At the tip of a robot's wrist a reducer turns the tool flange. This part covers the reducer's screws and carries the outer seal. Distances run forward from the rear face of the reducer's fixed rim.

- Fixed rim: 90 mm across, from 0 to 8. Twelve M3 screw heads on an 84 mm circle reach 11.
- Output: 70 mm cylinder from 8 to 20, then a 72 mm flange. It turns at up to 356 deg/s.
- Lip seal 70 x 78 x 5.
- A 3 mm dowel at radius 42 stands out to 14.5 and sets the angle.
- For zero setting, a 4 mm pin is slid inward between 20 and 24, at the dowel's angle, into a groove in the flange's back.
- Nothing beyond radius 50, or the fork behind is struck.
- It must come off for service. A groove 2 mm wide lies behind it.
- IP65, coolant; 400 a year.

The rim's screw heads stand 16 mm apart, but the rim is the bought reducer's and has no tapped holes for screws of this part's own. It is therefore a ring that slips over the rim and is held by a retaining compound, of a grade that comes apart with a puller. A high-strength grade would need heat that spoils the seals. Its bore is 90.1 mm, for a thin film. At 94 mm outside it stands 2 mm proud of the rim, so a puller's claws can grip it from the groove behind.

The wall over the rim is only 2 mm, which is why it is C45 and not aluminium. It is turned, milled at the lug and blackened.

The inner shoulder lies at 11.5, half a millimetre over the screw heads. In front of it a 78 mm seat takes the seal, with a 1 mm lip behind to stop it. The front tapers to 86 mm.

A blind hole in the shoulder fits the dowel. At the same angle a lug 14 mm wide rises to 24, with a 4 mm groove that guides the setting pin to the flange.

The part in CadQuery (millimetres):

```python
"""Seal cap. z counts from the wrist's centre; the rear face of the reducer's fixed rim lies at z = 67."""

import math
import cadquery as cq

LEAD = 0.5
DRILL_POINT = 140
CAP_DOWEL = (3, 30)
MARK_W = 4  # at an axis's zero a setting pin of this size lies in the grooves on both sides of the joint


def polar(r, angle):
    return r * math.cos(math.radians(angle)), r * math.sin(math.radians(angle))


MARK6_ANGLE = 56.25
CAP_DOWEL_AT = [polar(42, MARK6_ANGLE)]
CAP_DOWEL_DEPTH = 3.5
WAVE6_Z = (67, 75)
WAVE6_FACE = 87
FLANGE_LIP, LIP_Z = (70, 78, 5), 79.5  # the seal in the cap
LIP_R, CAP_FRONT = FLANGE_LIP[1] / 2, LIP_Z + FLANGE_LIP[2]
CAP_SHOULDER, CAP_LUG_R, CAP_LUG_W = 78.5, (LIP_R + LEAD, 43), 14  # the lug of the zero mark
SEAL_CAP_OUT = [(47, WAVE6_Z[0]), (47, 79), (CAP_LUG_R[1], CAP_FRONT)]
SEAL_CAP_IN = [(CAP_LUG_R[0], CAP_FRONT), (LIP_R, CAP_FRONT - LEAD), (LIP_R, LIP_Z), (37, LIP_Z), (37, CAP_SHOULDER), (45.05, CAP_SHOULDER), (45.05, WAVE6_Z[0] + LEAD), (45.4, WAVE6_Z[0])]
MARK6_R = (30, 48)

cap = cq.Workplane("XZ").polyline(SEAL_CAP_OUT + SEAL_CAP_IN).close().revolve(360, (0, 0), (0, 1))

lug_height = WAVE6_FACE + MARK_W - CAP_FRONT
lug = (
    cq.Workplane("XY", origin=(0, 0, CAP_FRONT))
    .circle(CAP_LUG_R[1])
    .circle(CAP_LUG_R[0])
    .extrude(lug_height)
    .intersect(
        cq.Workplane("XY", origin=(0, 0, CAP_FRONT))
        .box(MARK6_R[1], CAP_LUG_W, lug_height, centered=(False, True, False))
    )
)
mark = (
    cq.Workplane("XY", origin=(0, 0, WAVE6_FACE))
    .center((MARK6_R[0] + MARK6_R[1]) / 2, 0)
    .slot2D(MARK6_R[1] - MARK6_R[0] + MARK_W, MARK_W)
    .extrude(MARK_W)
)
lug = lug.cut(mark).rotate((0, 0, 0), (0, 0, 1), MARK6_ANGLE)

dowel_r = CAP_DOWEL[0] / 2
dowel_tip = CAP_DOWEL_DEPTH + dowel_r / math.tan(math.radians(DRILL_POINT / 2))
dowel_hole = (
    cq.Workplane("XZ")
    .polyline([(0, 0), (dowel_r, 0), (dowel_r, CAP_DOWEL_DEPTH), (0, dowel_tip)])
    .close()
    .revolve(360, (0, 0), (0, 1))
)

result = cap.union(lug)
for x, y in CAP_DOWEL_AT:
    result = result.cut(dowel_hole.translate((x, y, CAP_SHOULDER)))
```
